This part carries a door handle's turn to the cam inside the cabinet, and the lever hinges on it. Datum: its axis at the door's outer face, z outward.

- Bush: bore 12, front face at z 4, rear face at z -14.5.
- Disc spring on the front face: 25 across, 1.05 high at 550 N.
- Lever: two cheeks 14.5 apart on a 5 mm dowel pin, which must be tight in this part. Pin axis at y 4.5, z 11.8. At 45 degrees of lift the lever's flat back, 2.7 from the pin axis, must come to rest on this part above the pin.
- A coil spring round the pin: 9.2 across, 6.8 long.
- Behind the bush, in order: stop washer 3.8 and cam 4 thick, both with 8 mm square holes; washer 2; M8 lock nut 8 high, 12 N m.

Loads: 7 N m about the axis, and 38 N m about the pin at full lift. Outdoors; 20,000 a year.

A 28 mm head on a 12 mm stem would be mostly chips if turned from bar. I cold head it from 14 mm stainless wire, with journal and square formed and the thread rolled. Then the fork is milled and the pin hole reamed.

The journal is 11.9 for a running fit. The square sees 7000 / (0.208 x 8³) = 66 MPa at 7 N m. It is 7.1 long against 7.8 of washer and cam, so the nut clamps them to the shoulder.

The head is trimmed to two flats 14 apart, on which the lever's cheeks drive it. A 7 mm slot takes the coil spring. The pin hole is 4.98, a press fit for the dowel.

Above the pin a 45 degree ramp stops the lever. It runs out to the head's rim, 10.7 mm from the pin, to keep the force there low: at least 38 / 0.0107 = 3.6 kN.

The part in CadQuery (millimetres):

```python
"""Shaft."""

import math
import cadquery as cq

LENGTH = 190
BUSH_END = -14.5
FLANGE_TOP = 4
DISC_H = 1.05
JOURNAL, HEAD_D, HEAD_Z, HEAD_TOP, FORK, SLOT, SLOT_Z = 11.9, 28, FLANGE_TOP + DISC_H, 16.2, 14, 7, 7.8
SQUARE = 8
SQUARE_D = 10.4
SQUARE_END = -21.6
SHAFT_END = -33.5
THREAD = 8
PIN_Y = 4.5
PIN_Z = 11.8
PIN_D = 5
EYE_WALL = 2.5
LIFT = 45
PIN_TIGHT = 4.98
FORK_EYE = PIN_D / 2 + EYE_WALL
BACK = 14.5


def ramp(y):
    """A point on the plane in which the lifted lever's back lies."""
    lift = math.radians(LIFT)
    return y, PIN_Z + (BACK - PIN_Z) / math.cos(lift) - (y - PIN_Y) * math.tan(lift)


def shaft_profile(thread_d=THREAD):
    """Radius and height of the shaft's corners, from its tip up."""
    r, head, tip = JOURNAL / 2, HEAD_D / 2, thread_d / 2
    return [(0, SHAFT_END), (tip - 0.7, SHAFT_END), (tip, SHAFT_END + 0.9), (tip, SQUARE_END), (SQUARE_D / 2, SQUARE_END), (SQUARE_D / 2, BUSH_END), (r - 0.2, BUSH_END), (r, BUSH_END + 0.5),
            (r, HEAD_Z - 0.15), (r + 0.15, HEAD_Z), (head - 0.3, HEAD_Z), (head, HEAD_Z + 0.3), (head, HEAD_TOP), (0, HEAD_TOP)]


head = HEAD_D / 2
shaft = cq.Workplane("XZ").polyline(shaft_profile()).close().revolve(360, (0, 0, 0), (0, 1, 0))

# Square for the stop washer and the cam
around_square = (
    cq.Workplane("XY", origin=(0, 0, SQUARE_END))
    .rect(HEAD_D, HEAD_D)
    .rect(SQUARE, SQUARE)
    .extrude(BUSH_END - SQUARE_END)
)
shaft = shaft.cut(around_square)

# Fork: flats for the lever's cheeks, slot for the spring, bevel on the eye, ramp for the heel
flats = cq.Workplane("XY").box(FORK, 2 * HEAD_D, LENGTH)
slot = cq.Workplane("XY", origin=(0, 0, SLOT_Z)).rect(SLOT, 2 * HEAD_D).extrude(HEAD_TOP)
bevel = (
    cq.Workplane("XY", origin=(0, 0, FORK_EYE))
    .rect(HEAD_D, HEAD_D)
    .extrude(head)
    .rotate((0, 0, 0), (1, 0, 0), -LIFT)
    .translate((0, PIN_Y, PIN_Z))
)
heel = (
    cq.Workplane("YZ")
    .polyline([(PIN_Y + FORK_EYE, HEAD_TOP), ramp(PIN_Y + FORK_EYE), ramp(head + 1), (head + 1, HEAD_TOP)])
    .close()
    .extrude(head, both=True)
)
pin = cq.Workplane("YZ").center(PIN_Y, PIN_Z).circle(PIN_TIGHT / 2).extrude(head, both=True)

result = shaft.intersect(flats).cut(slot).cut(bevel).cut(heel).cut(pin)
```
